On a toy owl robot's right shoulder, two neck posts must stand 12 mm further in than the post that carries them, so that the raised wing can pass; this piece makes the step. Measured from that post's axis, it sits on a flat steel bracket 9 mm wide, centred on the line of an M3 stud at (0, 0) and an M3 screw at (0, 12), and carries M3 neck posts at (12, 0) and (12, 12) whose feet must be 2.4 mm above the bracket, level with the other shoulder. The bracket's upright lugs leave 36.8 mm in y, centred on y = 6; a child's push on the head can put 30 N on the two posts, and 10,000 are needed a year for indoor use.

The step in height fixes the thickness at 2.4 mm, so the question is whether a plastic plate is stiff and strong enough. The posts stand 7.5 mm beyond the bracket's edge. There, 30 N × 7.5 mm on a section of 24 × 2.4 mm gives 9.8 MPa, and ABS stands about 40. Steel isn't needed.

At 10,000 a year it is injection moulded. The outline is 24 mm square, which leaves 6 mm from each hole to the edge and 6.4 mm to each lug. The corners have a radius of 3 mm for children's fingers. The edges lean 1.2 degrees so that the plate leaves the mould.

The four holes are 3.3 mm, an easy fit on M3, and lie on a 12 mm square. The plate can therefore go in either way up and in any of four turns. A child can still bolt it on so that it reaches outward, but the neck posts then stand 24 mm too far out and the head won't go on.

The model, in CadQuery:

```python
"""Shoulder plate. Sets the right neck posts in, clear of the raised wing.

The origin is the middle of the underside; the axis of the post that carries the plate is at (-6, -6)."""

import cadquery as cq

PITCH = 12
HOLE = 3.3  # clears M3
PLATE = 2.4
PLATE_CORNER = 3
EDGE = 6
DRAFT = 0.6  # degrees, on moulded walls

columns = 2
rows = 2

outline = (
    cq.Sketch()
    .rect((columns - 1) * PITCH + 2 * EDGE, (rows - 1) * PITCH + 2 * EDGE)
    .vertices()
    .fillet(PLATE_CORNER)
)

result = (
    cq.Workplane("XY")
    .placeSketch(outline)
    .extrude(PLATE, taper=2 * DRAFT)
    .faces(">Z")
    .workplane(origin=(0, 0, 0))
    .rarray(PITCH, PITCH, columns, rows)
    .hole(HOLE)
)
```
